- Protects a 60 mm pressure gauge from knocks when the tool is dropped or dragged; no blow may pass to the gauge.
- Datum: underside of the flange that it screws on. The flange is M68 x 1 and 6.5 mm high.
- Gauge, already fitted: case 60 mm across from 8.5 mm, bezel 64 mm across from 29.5 to 35.5 mm.
- On top: a rubber ring, 64.5 to 70.5 mm across, and a clear pane, clamped by a ring with an M72 x 1 inside thread that reaches 4.7 mm below this part's rim.
- It must come off in a depot with a common spanner.
- Rain and mud; 600 a year.

The gauge is already in place, so the cup has to pass over a 64 mm bezel while it turns. Its narrowest bore is 65 mm, and from 9.5 mm up it opens to 66 mm, 1 mm clear all round the bezel. The rim stands at 36.5 mm, 1 mm above the gauge, so a blow on top lands on the cup.

I turn it from S235 tube, which wastes little metal and needs no die or mould. The outside is 73 mm, for a 3.5 mm wall. Four turns of M68 x 1 hold it on the flange, and a step inside seats on the flange's top. The upper 6.5 mm carry the M72 x 1 thread and its relief, where 2.3 mm of wall remain.

A blind hole, 6.2 mm across and 2.5 mm deep, takes a hook spanner with a 6 mm pin. It doesn't break through, so no water gets in there. Black paint covers all but the threads.

The model, in FreeCAD:

```python
"""Guard cup."""

import FreeCAD as App
import Part
from FreeCAD import Vector

CUP_THREAD = (68, 1)  # four turns engage
RING_THREAD = (72, 1)  # three turns engage
FINE_RELIEF = 2
RELIEF_CLEAR = 0.5  # an inside relief is this much larger than its thread
FLANGE_T = 6.5
CUP_D, CUP_H, CUP_CHAMFER = 73, 36.5, 1.5
CUP_BORE, CUP_THREAD_L = 65, 6.5
RECESS_D, RECESS_DEPTH = 66, 27  # clears the bezel while the cup is screwed on
HOOK_D, HOOK_DEPTH, HOOK_AT = 6.2, 2.5, 16  # at the rear, for a hook spanner with a 6 mm pin


def root(thread):
    """Diameter of the relief behind an outside thread, and of its chamfer."""
    return thread[0] - 1.4 * thread[1]


step = CUP_H - CUP_THREAD_L
ring_chamfer = (RING_THREAD[0] - root(RING_THREAD)) / 2
relief_d = CUP_THREAD[0] + RELIEF_CLEAR

# Half section as (diameter, z): up the outside, then down the inside
section = [
    (CUP_THREAD[0], 0),
    (CUP_D - 2 * CUP_CHAMFER, 0),
    (CUP_D, CUP_CHAMFER),
    (CUP_D, step),
    (root(RING_THREAD), step),
    (root(RING_THREAD), step + FINE_RELIEF),
    (RING_THREAD[0], step + FINE_RELIEF),
    (RING_THREAD[0], CUP_H - ring_chamfer),
    (root(RING_THREAD), CUP_H),
    (RECESS_D, CUP_H),
    (RECESS_D, CUP_H - RECESS_DEPTH),
    (CUP_BORE, CUP_H - RECESS_DEPTH),
    (CUP_BORE, FLANGE_T),
    (relief_d, FLANGE_T),
    (relief_d, FLANGE_T - FINE_RELIEF),
    (CUP_THREAD[0], FLANGE_T - FINE_RELIEF),
]
points = [Vector(d / 2, 0, z) for d, z in section]
profile = Part.Face(Part.makePolygon(points + points[:1]))
cup = profile.revolve(Vector(0, 0, 0), Vector(0, 0, 1), 360)

# The hook hole starts at its floor and runs out past the wall
hook = Part.makeCylinder(
    HOOK_D / 2, 2 * HOOK_DEPTH, Vector(0, CUP_D / 2 - HOOK_DEPTH, HOOK_AT), Vector(0, 1, 0)
)

result = cup.cut(hook)
Part.show(result)
```
